This panel closes the left plenum of a cleanroom air shower and carries its six air nozzles. It comes off whole to change the filter behind.

Datum: centre of the panel's place, on the chamber wall's face; x right, y up, in mm.
- Rebate: 720 wide, 7.1 deep. The covers above and below end at y = ±551.
- M5 nuts in the frame: x ±344 at y 0, ±267, ±534; x ±115 at y ±534. An 8 mm sponge strip, 22 wide, follows them and must be squeezed by about a quarter.
- Nozzles: x ±180 at y −365, 15, 395. Each needs a 90 hole and three M4 screws on a 118 circle, one at the top.
- M18 light sensor: x −180, y −470.
- Welded behind: ribs at y −175 and 205, hanger pins at x ±344, y 450. Lifting by 1.5 unhooks the panel.

The plenum is 415 Pa above the chamber. The face is wiped with 70% isopropanol and may have no ledges. 300 a year.

The face must lie flush, seal against 415 Pa and lift away in one piece. I make it a shallow pan of 1.21 mm stainless 304, laser cut and folded on four sides. The steel stands isopropanol without a coating that could chip.

The pan measures 717 × 1098 mm. That leaves 1.5 mm at each side and 2 mm to each neighbouring cover, enough for the 1.5 mm lift off the pins. Its edges are 7.1 mm deep, so they fill the rebate and hide the sponge. Behind the sheet 5.9 mm remains for the 8 mm strip, a squeeze of 26%.

The air pushes with 0.717 × 1.098 m² × 415 Pa = 327 N, or 23 N on each of 14 screws. They are at most 267 mm apart. Their 6 mm holes allow for the position of nuts in a welded frame.

The nozzle holes are 90 mm, with 4.5 mm screw holes round them; almost 12 mm of sheet remains between. The sensor's hole is 18.3 mm. Ribs and pins are welded on behind, so they need no holes in the face.

The model, in OpenSCAD:

```openscad
// Left nozzle panel.

$fn = 96;
eps = 0.01;

SKIN = 1.21;
CLEAR_4 = 4.5;  // ISO 273 medium
LOOSE_5 = 6;  // between folded or welded pieces
REBATE = 7.1;
REBATE_Y = 360;
LOW_SEAM = 600;
HIGH_SEAM = 1700;
COVER_W = 2 * REBATE_Y - 3;
SEAM_GAP = 1;
COVER_SCREW_Y = 344;
COVER_SCREW_INNER = 115;
RAIL_SCREW = 16;
NOZZLE_PANEL = [LOW_SEAM + SEAM_GAP, HIGH_SEAM - SEAM_GAP];
PANEL_ROWS = 5;
SENSOR_Y = -180;
SENSOR_Z = 680;
SENSOR_HOLE = 18.3;  // for an M18 sensor to IEC 60947-5-2
NOZZLES = [for (z = [785, 1165, 1545], y = [-180, 180]) [y, z]];
NOZZLE_HOLE = 90;
NOZZLE_PCD = 118;

function polar(r, degrees) = [r * cos(degrees), r * sin(degrees)];

function bolt_circle(d, count, start = 0) =
    [for (k = [0 : count - 1]) polar(d / 2, start + 360 * k / count)];

function span(size, middle = 0) = [middle - size / 2, middle + size / 2];

module block(x, y, z) {
    translate([min(x), min(y), min(z)])
        cube([abs(x[1] - x[0]), abs(y[1] - y[0]), abs(z[1] - z[0])]);
}

// Cuts through the skin, which lies just below z = 0.
module holes(points, d) {
    for (p = points)
        translate([p[0], p[1], -SKIN - eps])
            cylinder(d = d, h = SKIN + 2 * eps);
}

// A rectangle from bottom to top with its two lower corners rounded.
module trough(half, bottom, top, r) {
    hull() {
        for (s = [-1, 1])
            translate([s * (half - r), bottom + r])
                circle(r);
        translate([-half, bottom + r])
            square([2 * half, top - bottom - r]);
    }
}

// The section of a sheet with both edges folded up. Inside radii are t.
module folded(half, height, t) {
    difference() {
        trough(half, 0, height, 2 * t);
        trough(half - t, t, height + eps, t);
    }
}

// A tray on z = 0 with four walls folded up, relieved at the corners; the walls along x cover the ends of the others.
module pan(length, width, height, t) {
    relief = 2 * t + 0.3;
    wall = [relief, height];

    rotate([90, 0, 0])
        linear_extrude(width - 2 * relief, center = true)
            folded(length / 2, height, t);
    rotate([90, 0, 90])
        linear_extrude(length - 2 * relief, center = true)
            folded(width / 2, height, t);
    for (s = [-1, 1]) {
        block([s * length / 2, s * (length / 2 - t)], span(width - 2 * t - 0.4), wall);
        block(span(length), [s * width / 2, s * (width / 2 - t)], wall);
    }
}

function cover_middle(cover) = (cover[0] + cover[1]) / 2;

LIP_NUTS = [for (k = [0 : PANEL_ROWS - 1])
    [COVER_SCREW_Y, LOW_SEAM + RAIL_SCREW + (HIGH_SEAM - LOW_SEAM - 2 * RAIL_SCREW) * k / (PANEL_ROWS - 1)]];

function on_cover(cover, points) = [for (p = points) [p[0], p[1] - cover_middle(cover)]];

PANEL_SCREWS = on_cover(NOZZLE_PANEL, concat(
    [for (p = LIP_NUTS, s = [-1, 1]) [s * p[0], p[1]]],
    [for (p = [LIP_NUTS[0], LIP_NUTS[PANEL_ROWS - 1]], s = [-1, 1]) [s * COVER_SCREW_INNER, p[1]]]
));

module cover_pan(cover) {
    mirror([0, 0, 1])
        pan(COVER_W, cover[1] - cover[0], REBATE, SKIN);
}

NOZZLE_SCREWS = bolt_circle(NOZZLE_PCD, 3, 90);

module nozzle_panel(beam_x, beam_hole) {
    seats = on_cover(NOZZLE_PANEL, NOZZLES);
    difference() {
        cover_pan(NOZZLE_PANEL);
        holes(PANEL_SCREWS, LOOSE_5);
        holes(seats, NOZZLE_HOLE);
        holes([for (seat = seats, screw = NOZZLE_SCREWS) seat + screw], CLEAR_4);
        holes(on_cover(NOZZLE_PANEL, [[beam_x, SENSOR_Z]]), beam_hole);
    }
}

nozzle_panel(SENSOR_Y, SENSOR_HOLE);
```
